Data sockets at the top of a handheld tester need a cover that stays attached and moves out of the way of the plugs. It turns through 76° in a bay 55.2 mm wide at the axis, in bearings of 3.4 mm bore just outside the bay's ends. Measured from that axis, the deck round the sockets has its front corner at a radius of 12.7 mm. With the cover open, the plugs' bodies reach 5.5 mm in front of the axis. A soft lip on the housing, hollowed to a radius of 14.55, and to 15.1 over the last 2.3 mm at each end of the cover, should wipe on the cover, and a soft cheek rub on its left end. It is worked by a fingertip, sometimes gloved, amid dust and splashes. We need 5,000 a year.

A hinged lid would stand up among the plugs, so I use a piece of drum that rolls about the axis. It is injection moulded in PC-ABS, in one piece with its pins.

The drum is 1.5 mm thick, with radii of 13.3 and 14.8. Inside, it clears the deck's corner by 0.6 mm; outside, it presses 0.25 mm into the wiping lip while its pins are centred in their bearings. It spans 95°. Rolled open, its leading edge lies 5.8 mm in front of the axis, so the plugs pass by 0.3 mm.

Full discs of radius 15 close the ends, and the left one gives the cheek a face to rub on at every angle. The flap is 54.7 mm long, which leaves 0.5 mm of end play in the bay. The 3.2 mm pins stand out 1.6 mm at each end. In their 3.4 mm bearings they can give way to the wiping lip by 0.1 mm, which keeps 0.15 mm of its squeeze. Pins of 3 mm would give way by 0.2 mm and leave only 0.05 mm, too little to be sure that it wipes. A finger lip 2.2 mm thick bows out to a radius of 17.3 in the middle.

The model, in CadQuery:

```python
"""Left flap."""

import cadquery as cq

RIB_DRAFT = 0.6
PIVOT_D = 3.2  # close in the 3.4 bearings, so that the wiping lip keeps its squeeze
FLAPS = {"left": (-51.9, 2.8), "right": (6.4, 51.9)}
DISC_R = 15
DISC_T = 2.3
DRUM_R = (13.3, 14.8)
LIP_R = (15.8, 17.3)
LIP_T = 2.2
FLAP_SPAN = 95


def flap_room(length):
    return (
        cq.Workplane("XY", origin=(0, 0, -DISC_R - 1))
        .rect(length - 2 * DISC_T + 0.5, 60)
        .extrude(2 * DISC_R + 11, taper=RIB_DRAFT)
    )


def make_flap(side):
    """A piece of drum with a finger lip, between two discs on stub pins; the axis is X."""
    length = FLAPS[side][1] - FLAPS[side][0]
    half = length / 2
    discs = (
        cq.Workplane("XY")
        .polyline([
            (-half - 1.6, 0), (half + 1.6, 0), (half + 1.6, PIVOT_D / 2), (half, PIVOT_D / 2), (half - 0.35, DISC_R),
            (0.35 - half, DISC_R), (-half, PIVOT_D / 2), (-half - 1.6, PIVOT_D / 2),
        ])
        .close()
        .revolve(360, (0, 0, 0), (1, 0, 0))
        .cut(flap_room(length))
    )
    drum = (
        cq.Workplane("XY")
        .center(0, sum(DRUM_R) / 2)
        .rect(length - 2, DRUM_R[1] - DRUM_R[0])
        .revolve(FLAP_SPAN, (0, -sum(DRUM_R) / 2, 0), (1, -sum(DRUM_R) / 2, 0))
    )
    end = half - DISC_T - 0.5
    lip = (
        cq.Workplane("XY")
        .moveTo(-end, LIP_R[0])
        .threePointArc((0, LIP_R[1]), (end, LIP_R[0]))
        .lineTo(end, DRUM_R[0] + 0.5)
        .lineTo(-end, DRUM_R[0] + 0.5)
        .close()
        .extrude(LIP_T)
        .edges("|Z").edges(">Y")
        .fillet(1)
    )
    start = 90 - FLAP_SPAN / 2
    return (
        discs
        .union(drum.rotate((0, 0, 0), (1, 0, 0), start))
        .union(lip.rotate((0, 0, 0), (1, 0, 0), start))
    )


result = make_flap("left")
```
